- A stop for a row of game men standing on edge in a wooden trough, and a visible trim on the end of a walnut block.
- The block's end face has a flat top 36.5 mm wide. Below it is an arc of 18.9 mm radius, 13.9 mm deep. The plate covers that face and is glued to it.
- The trough around it has a radius of 19 mm.
- The plate may stand up to 10 mm out from the block.
- Fifteen plastic men, about 8 g each, slide against it whenever the case is tipped.
- Fingers touch it, and it is seen beside brass-coloured hinges.
- 12,000 a year.

The load is small, little more than 1 N from a row of men, so looks and touch decide. At 12,000 a year a zinc die-casting pays. It comes out with its outline and rounded edges finished, where a plate cut from brass sheet would still need its edges rounded. It is tumbled and brass-plated to go with the hinges.

The outline repeats the block's end, so it clears the trough by the same 0.1 mm. Its two upper corners are rounded to 1.5 mm, so up to 1 mm of the block's own corners stays in view.

It is 3 mm thick throughout, which fills evenly in the die. The sides taper by 2 degrees to release it, with the larger face against the block. The front edge, which men and fingers meet, is rounded to 1 mm.

The part in CadQuery (millimetres):

```python
"""End plate."""

import math

import cadquery as cq

PLAY = 0.2
TROUGH_R = 19
BLOCK_R = TROUGH_R - PLAY / 2
BLOCK_H = 14
END_PLATE_T, END_PLATE_R, DRAFT = 3, 1, 2


def segment():
    """The part of the trough's circle that block and end plates fill, below y = 0."""
    centre_y = TROUGH_R - BLOCK_H
    half_width = math.sqrt(BLOCK_R**2 - centre_y**2)
    return (
        cq.Sketch()
        .segment((half_width, 0), (-half_width, 0))
        .arc((-half_width, 0), (0, centre_y - BLOCK_R), (half_width, 0))
        .assemble()
    )


outline = segment().vertices().fillet(1.5 * END_PLATE_R)

result = (
    cq.Workplane("XY")
    .placeSketch(outline)
    .extrude(END_PLATE_T, taper=DRAFT)
    .faces(">Z")
    .edges()
    .fillet(END_PLATE_R)
)
```
